- First gear of a micro servo's train, fixed on the motor's shaft.
- Shaft: 1.0 mm, knurled to 1.05 where the pinion sits, ending 2.0 above the deck.
- Drives a plastic wheel at 5.7 mm centres: 31 teeth, module 0.3, 20 degrees, 9.56 over the tips. The wheel lies 0.2 to 1.0 above the deck.
- Reduction wanted: about 4.4 to 1.
- 1.7 N mm at stall, 16,700 rpm running, frequent reversals, greased.
- It may not touch the deck.
- We need 100,000 a year; the finest hob in house is module 0.3.

A reduction of 4.4 from 31 teeth means 7 teeth. Unshifted, so few would be undercut; a profile shift of 0.6 avoids that. Teeth of full height would then measure 0.3 x (7 + 2 + 1.2) = 3.06 over the tips, but their flanks already meet in a point at 3.02. The blank is therefore turned to 2.94, which leaves a land of 0.095 on each tooth.

The root circle is 1.68 across, so only 0.34 of rim is left round the 1 mm bore. Plastic that thin would creep or split on a knurl, so the pinion is free-cutting brass, turned and drilled from bar and then hobbed. The bore is held to H9 for the same reason: the low knurl must grip without bursting the rim.

It is 1.4 long and starts 0.1 above the deck. The teeth thus reach past the 0.8 face of the wheel on both sides, and small errors in pressing it on don't cost any contact. The tooth load at stall is only 1.7 / 0.99 = 1.7 N.

CAD program (FreeCAD, mm):

```python
"""Motor pinion. z = 0 is its lower end, 0.1 above the deck."""

import math
import FreeCAD as App
import Part
from FreeCAD import Vector

GEAR_CENTRES = 6.2
MOTOR_CENTRES = 5.7
TIP_CLEARANCE, FIRST_TIP_CLEARANCE = 0.06, 0.08  # the first wheel's wide fillets need the deeper root
# module, pressure_angle, pinion_teeth, wheel_teeth, shift, pinion_d, wheel_d, centres, face, tip_clearance
STAGES = [
    (0.3, 20, 7, 31, 0.6, 2.94, 9.56, MOTOR_CENTRES, 0.8, FIRST_TIP_CLEARANCE),  # its pinion is hobbed
    (0.25, 25, 10, 40, 0.35, 3.16, 10.16, GEAR_CENTRES, 0.8, TIP_CLEARANCE),
    (0.3, 25, 9, 31, 0.6, 3.56, 9.98, GEAR_CENTRES, 1.8, TIP_CLEARANCE),
    (0.4, 25, 7, 23, 0.45, 3.84, 10.12, GEAR_CENTRES, 4.4, TIP_CLEARANCE),
]
PINION_L, PINION_BORE = 1.4, 1


def polar(radius, degrees):
    return Vector(radius * math.cos(math.radians(degrees)), radius * math.sin(math.radians(degrees)), 0)


def involute(angle):
    return math.tan(angle) - angle


def fillet_end(root_r, base_r, half_gap):
    """The radius at which a full root fillet runs tangent into the flanks. half_gap is in radians at the base circle, below which a flank is radial."""
    fillet_r = root_r * math.sin(half_gap) / (1 - math.sin(half_gap))
    if fillet_r <= base_r * math.tan(half_gap):
        return fillet_r / math.tan(half_gap)
    for _ in range(20):  # on the involute, the gap widens as the fillet's centre rises
        fillet_r = base_r * (half_gap + involute(math.acos(base_r / (root_r + fillet_r))))
    return math.hypot(base_r, math.sqrt((root_r + fillet_r) ** 2 - base_r ** 2) - fillet_r)


def spline(points):
    curve = Part.BSplineCurve()
    curve.interpolate(points)
    return curve.toShape()


def spur_outline(module, pressure_angle, teeth, shift, tip_r, root_r, backlash, first_tooth):
    """Involute teeth with full root fillets; one tooth points along first_tooth, in degrees."""
    pressure, pitch_r, step = math.radians(pressure_angle), module * teeth / 2, 360 / teeth
    thickness = module * (math.pi / 2 + 2 * shift * math.tan(pressure) - backlash)
    base_r, half_tooth = pitch_r * math.cos(pressure), thickness / (2 * pitch_r) + involute(pressure)
    form_r = fillet_end(root_r, base_r, math.pi / teeth - half_tooth)
    start_r = max(form_r, base_r)
    radii = [start_r + (tip_r - start_r) * (k / 4) ** 1.5 for k in range(5)]
    flank = [(r, math.degrees(half_tooth - involute(math.acos(base_r / r)))) for r in radii]
    foot, tip = flank[0][1], flank[-1][1]
    edges = []
    for at in (first_tooth + k * step for k in range(teeth)):
        if base_r > form_r:
            edges.append(Part.makeLine(polar(form_r, at - foot), polar(base_r, at - foot)))
        edges.append(spline([polar(r, at - half) for r, half in flank]))
        edges.append(Part.Arc(polar(tip_r, at - tip), polar(tip_r, at), polar(tip_r, at + tip)).toShape())
        edges.append(spline([polar(r, at + half) for r, half in reversed(flank)]))
        if base_r > form_r:
            edges.append(Part.makeLine(polar(base_r, at + foot), polar(form_r, at + foot)))
        edges.append(Part.Arc(polar(form_r, at + foot), polar(root_r, at + step / 2), polar(form_r, at + step - foot)).toShape())
    return Part.Face(Part.Wire(edges))


def pinion_outline(stage, toward):
    module, pressure_angle, teeth, _, shift, tip_d, wheel_d, centres, _, clearance = STAGES[stage]
    return spur_outline(module, pressure_angle, teeth, shift, tip_d / 2, centres - wheel_d / 2 - clearance, 0, toward)


pinion = pinion_outline(0, 0).extrude(Vector(0, 0, PINION_L))
pinion = pinion.cut(Part.makeCylinder(PINION_BORE / 2, PINION_L))

result = pinion
Part.show(result)
```
